On a van's rear caliper the parking cable's sheath needs a firm stop, and the lever's return spring needs an anchor. Both belong to this part, which sits on the cylinder's flat rear face. Seen from the rear and measured from the shaft's axis and that face, two M6 screws lie 14.25 mm either side and 24.7 mm up. The sheath needs a 16 mm hole centred 65.6 mm left, 58.6 mm up and 19.1 mm forward, and the cable runs from there to a hook 47.6 mm left, 28.2 mm down and 4.3 mm forward. The spring's 2.5 mm wire hooks over an edge 58.7 mm right and 9.6 mm down, level with the face. A 34 mm seal surrounds the shaft, and the lever sweeps 11 mm behind the face. The sheath often presses with 1000 N, rarely 1500 N, in road salt; we need 20,000 a year.

Two anchor points on opposite sides of the shaft, both off the mounting face, suit one folded sheet. I use 4.5 mm S355 strip, pressed in a progressive die, tumbled and zinc plated.

The plate lies on the cylinder and arches over the seal. At upper left a tab folds forward through 100°, along a line that climbs 12° to the right, to face the sheath. That puts the fold's top 75 mm above the shaft's axis. The hole's centre lies 20.5 mm beyond the fold's end in the plate, so the fold flares out by 30 mm to pass behind it and the edge sweeps round without a notch. A cam in the die takes the fold past 90°, and the hole is pierced after that: its edge is only 3.5 mm from the fold, which would pull it oval. On the right an arm folds forward through 90° and runs down to the spring, where a notch keeps the hook in place.

Both folds have a 6 mm inside radius, more than the strip's thickness. The screw holes are 6.4 mm, a fine fit, because the screws may have to carry the pull in shear. The tab stands within 1° of square to the cable's line at rest and 6.3° off at full stroke, and I expect slight local yielding inside its fold. Folded through 83° along a line that climbs only 3°, it would stand 19° off at rest and 25° at full stroke. At 25° a cable pulled with 1000 N presses on the lip of its sheath with 2 × 1000 × sin 12.5° = 430 N, and frays there; at 6.3° it presses with 2 × 1000 × sin 3.15° = 110 N.

The part in CadQuery (millimetres):

```python
"""Cable bracket."""

import math
import cadquery as cq

BOLT_R = 28.5
BOLT_ANGLE = 30
BOLTS = [(side * BOLT_R * math.sin(math.radians(BOLT_ANGLE)), BOLT_R * math.cos(math.radians(BOLT_ANGLE))) for side in (-1, 1)]
BRACKET_T, TAB_FLARE = 4.5, 30
BOLT_HOLE, CABLE_HOLE, CABLE_AT = 6.4, 16, (-20.5, 11.5)  # ISO 273 fine holes: the screws carry the cable's pull in shear
TAB_L, BRACKET_R = 49, 6  # the edge sweeps through a wide bend, so that the cable's pull meets no notch
TAB_BEND = ((-43.8, 54.7), 12, TAB_L, -100, BRACKET_R, (0, 0, TAB_FLARE))  # keeps the tab within 7 degrees of square to the cable; the flare passes behind the hole, which is pierced after the fold
ARM_BEND = ((22, 57.5), -67.5, 19, -90, BRACKET_R, (0, 0, 0))
PLATE_FOOT = [(23, 31, 6), (22.5, 16, 7), (13, 16.5, 3), (0, 25.5, 20), (-13, 16.5, 3), (-20, 16, 6), (-36.5, 28.5, 14), (-41, 41.5, 20)]
PLATE_NOTCH = [(15.5, 49.5, 6)]
TAB = [(-TAB_FLARE, 0), (TAB_L, 0), (TAB_L, 25.5, 21), (-35, 25.5, 11), (-35, 1.2, 5)]
ARM_NOTCH = 76  # the spring's hook bears here, well off the line through the shaft and the lever's notch at full stroke
ARM = [(0, 0), (22, 0, 15), (64, 10, 8), (67.5, -3.5, 1.5), (ARM_NOTCH, -3, 2.2), (ARM_NOTCH, -8, 2.2), (66, -11, 2), (65, -18, 2), (86, -13.5, 2), (83, -2.5, 8), (92, 13, 12), (83, 27, 10), (0, 3, 2)]


def away(length, angle, start=(0, 0)):
    return start[0] + length * math.cos(math.radians(angle)), start[1] + length * math.sin(math.radians(angle))


def outline(points):
    """A sketch through (x, y) or (x, y, corner radius)."""
    sketch = cq.Sketch().polygon([p[:2] for p in points + points[:1]])
    for x, y, *radius in points:
        if radius:
            sketch = sketch.reset().vertices(cq.selectors.NearestToPointSelector((x, y, 0))).fillet(radius[0])
    return sketch.reset()


def bend_ends(bend):
    start, heading, width, *_ = bend
    return [start, away(width, heading, start)]


def flared(bend, share):
    """How far a bend's metal reaches beyond its start, at that share of its angle; its flare is a Bezier curve."""
    first, middle, last = bend[-1]
    return first * (1 - share) ** 2 + 2 * middle * share * (1 - share) + last * share ** 2


def bent(bend, thickness):
    """The bend's metal, and the plane of the flange beyond it."""
    start, heading, width, angle, radius, flare = bend
    root = cq.Location((*start, 0), (0, 0, 1), heading)
    axis_z = thickness + radius if angle > 0 else -radius

    def turn(share):
        return cq.Location((0, 0, axis_z)) * cq.Location((0, 0, 0), (1, 0, 0), angle * share) * cq.Location((0, 0, -axis_z))

    def section(a, b, over):
        return cq.Wire.makePolygon([(a, 0, -over), (b, 0, -over), (b, 0, thickness + over), (a, 0, thickness + over)], close=True)

    metal = (
        cq.Workplane("XZ")
        .moveTo(-2 * max(flare), 0)
        .rect(width + 2 * max(flare), thickness, centered=False)
        .revolve(abs(angle), (0, axis_z), (math.copysign(1, angle), axis_z))
    )
    if any(flare):
        metal = metal.cut(cq.Solid.makeLoft([section(-3 * max(flare), -flared(bend, k / 10), 1).moved(turn(k / 10)) for k in range(-1, 12)]))
    return metal.val().moved(root), cq.Plane(root * turn(1))


PLATE = bend_ends(TAB_BEND) + PLATE_NOTCH + bend_ends(ARM_BEND) + PLATE_FOOT

tab_bend, tab = bent(TAB_BEND, BRACKET_T)
arm_bend, spring_arm = bent(ARM_BEND, BRACKET_T)

plate = cq.Workplane("XY").placeSketch(outline(PLATE).push(BOLTS).circle(BOLT_HOLE / 2, mode="s").reset()).extrude(BRACKET_T)
cable_tab = cq.Workplane(tab).placeSketch(outline(TAB).push([CABLE_AT]).circle(CABLE_HOLE / 2, mode="s").reset()).extrude(BRACKET_T)
arm = cq.Workplane(spring_arm).placeSketch(outline(ARM)).extrude(BRACKET_T)

result = plate.union(cq.Workplane(obj=tab_bend)).union(cable_tab).union(cq.Workplane(obj=arm_bend)).union(arm)
```
